The release of a magnetic sweeper needs a link between a hand-operated slide and a swinging magnet bar. It pulls with 53 N in use, 150 N at worst, and on the way back a return spring on the slide pushes it with up to 11 N.

Set the datum at the centre of the lower hole, in the link's own mid-plane. That hole is 4.3 mm across, in a 1.5 mm steel plate standing 4.5 to 6 mm to one side of the plane, and its axis runs sideways. The link must turn in it by about 80 degrees.

The upper end takes a 4 mm cross pin, 123.9 mm from the datum, at right angles to the lower hole's axis. Grooving raises crests on the pin to 4.3 mm, and the link must rock about 3 degrees across it. Above the pin sits a spring with a 15 mm bore.

On assembly the upper end is passed through an opening 8.2 mm wide sideways and 11 mm fore and aft. The link stays in it, and at rest the narrowest place is 56 mm above the datum, measured along the link. Make 30,000 a year.

A link that mainly pulls can be a piece of wire, so this is 4 mm low-carbon steel, bent at one end, flattened and pierced at the other, then zinc plated. The spring's 11 N does it no harm: 4 mm wire of this length buckles at about 1.6 kN.

The hook sets the diameter. The plate is about 5.3 mm off the rod's line, so 150 N bends the wire with 0.8 N m, or 126 MPa. In 3 mm wire it would be about 300 MPa, near or past yield. The hook is bent at 4 mm radius and reaches 12.5 mm sideways, 6.5 mm past the plate. The pin at the other end lets the rod swing sideways, and a pull tends to draw the hook out of the plate; the 8.2 mm opening stops it. With 2.1 mm on each side of the wire there, the hook can shift about 4 mm, which leaves 2.5 mm past the plate. The plate is then 9.3 mm off the rod's line, and 150 N bends the wire with 1.4 N m, or 222 MPa, still below yield.

The eye is flattened to 7.8 x 1.6 mm, narrow enough for the 8.2 mm opening. Its 4.6 mm hole goes freely over the pin's crests, and the thin flat lets it rock. The metal beside the hole, 3.2 x 1.6 mm, sees 29 MPa at 150 N. The eye ends 6 mm above the pin, inside the spring.

The part in CadQuery (millimetres):

```python
"""Pull rod. A link that pulls, and is lightly pushed back: its hook turns in the lug, and the slide pin goes through its eye."""

import math
import cadquery as cq

LUG_Y = -26.5
LUG_Z = -35
LEAN = 40
SIN, COS = math.sin(math.radians(LEAN)), math.cos(math.radians(LEAN))
PIN_AT = 80
ROD_D, HOOK_L, HOOK_R, EYE_L, EYE_END, EYE_D = 4, 12.5, 4, 12, 6, 4.6  # the eye rocks on the pin's crests
LINK = math.dist((LUG_Y, LUG_Z), (PIN_AT * SIN, PIN_AT * COS))
ROD_L = LINK + EYE_END

path = (
    cq.Workplane("XZ")
    .moveTo(HOOK_L, 0)
    .lineTo(HOOK_R, 0)
    .tangentArcPoint((0, HOOK_R), relative=False)
    .lineTo(0, ROD_L - EYE_L - 1.2 * ROD_D)
)
rod = (
    cq.Workplane("YZ", origin=(HOOK_L, 0, 0))
    .circle(ROD_D / 2)
    .sweep(path)
    .faces(">X")
    .edges()
    .chamfer(0.5)
)

neck = (
    cq.Workplane("XY", origin=(0, 0, ROD_L - EYE_L - 1.2 * ROD_D))
    .circle(ROD_D / 2)
    .workplane(offset=1.2 * ROD_D)
    .rect(1.96 * ROD_D, 0.4 * ROD_D)
    .loft()
)
eye = cq.Workplane("XY", origin=(0, 0, ROD_L - EYE_L)).box(
    1.96 * ROD_D, 0.4 * ROD_D, EYE_L, centered=(True, True, False)
)
pin_hole = (
    cq.Workplane("XZ", origin=(0, 0, ROD_L - EYE_END))
    .circle(EYE_D / 2)
    .extrude(ROD_D, both=True)
)

result = rod.union(neck).union(eye).cut(pin_hole)
```
